A toy's driven wheel slips when it is pushed by hand: its rim slides outward against a spring. This part holds the spring's outer end on the axle. Measured along the axle, outward, in mm.

- Axle: 2 mm steel, knurled here, running on to 14.7.
- A driver fixed on the axle has a sleeve, 4.6 across, that ends at 7.9. The rim turns on that sleeve in a 4.76 bore, ends at 7.9 too, and must be free to slide 0.4 further.
- Spring: 8.9 outside, 0.8 wire. Its outer end must sit at 9.5, set without a gauge. It pushes with 14 N.
- The paw's bearing boss begins at 11.2 and must not be touched.
- The rim's hollow leaves 20 across.
- Quantity: 200,000 a year.

The spring's length sets the slipping torque, so this piece must find its own place. A spigot 1.6 mm long reaches from the spring's seat at 9.5 to the driver's sleeve at 7.9. The fitter presses it on until it stops, and the spring is at its length.

The spigot is 4.4 mm across, less than the rim's 4.76 mm bore, so the rim slides over it when it rides out.

The flange is 9.6 mm across, a little more than the spring, and 1.3 mm thick. It ends at 10.8, 0.4 mm short of the paw's boss.

A 1.97 mm bore grips the knurled axle against the 14 N, and a chamfer at the spigot's mouth starts it straight. Acetal suits the press fit, and lets the spring's end slide when the rim slips. It is moulded in one piece.

CAD program (CadQuery, mm):

```python
"""Wheel collar. It is pressed on the axle until it meets the driver's sleeve (DOG_SLEEVE across)."""

import cadquery as cq

WHEEL_X = (0.4, 10.8)
WHEEL_SPRING_X = (3.7, 9.5)
DOG_SLEEVE = 4.6
PRESS_BORE = 1.97

WHEEL_SPRING = {"wire": 0.8, "outer": 8.9, "active_coils": 2.5, "free_length": 9.8, "fitted_length": WHEEL_SPRING_X[1] - WHEEL_SPRING_X[0]}

seat = WHEEL_SPRING_X[1]
collar = (
    cq.Workplane("YZ", origin=(seat - 1.6, 0, 0))
    .circle((DOG_SLEEVE - 0.2) / 2)
    .extrude(1.6)
    .faces(">X")
    .workplane()
    .circle((WHEEL_SPRING["outer"] + 0.7) / 2)
    .extrude(WHEEL_X[1] - seat)
    .faces(">X")
    .workplane()
    .hole(PRESS_BORE)
)

# A chamfer at the mouth of a bore that runs toward +X.
collar = collar.faces("<X").edges(cq.selectors.RadiusNthSelector(0)).chamfer(0.3)

result = collar
```
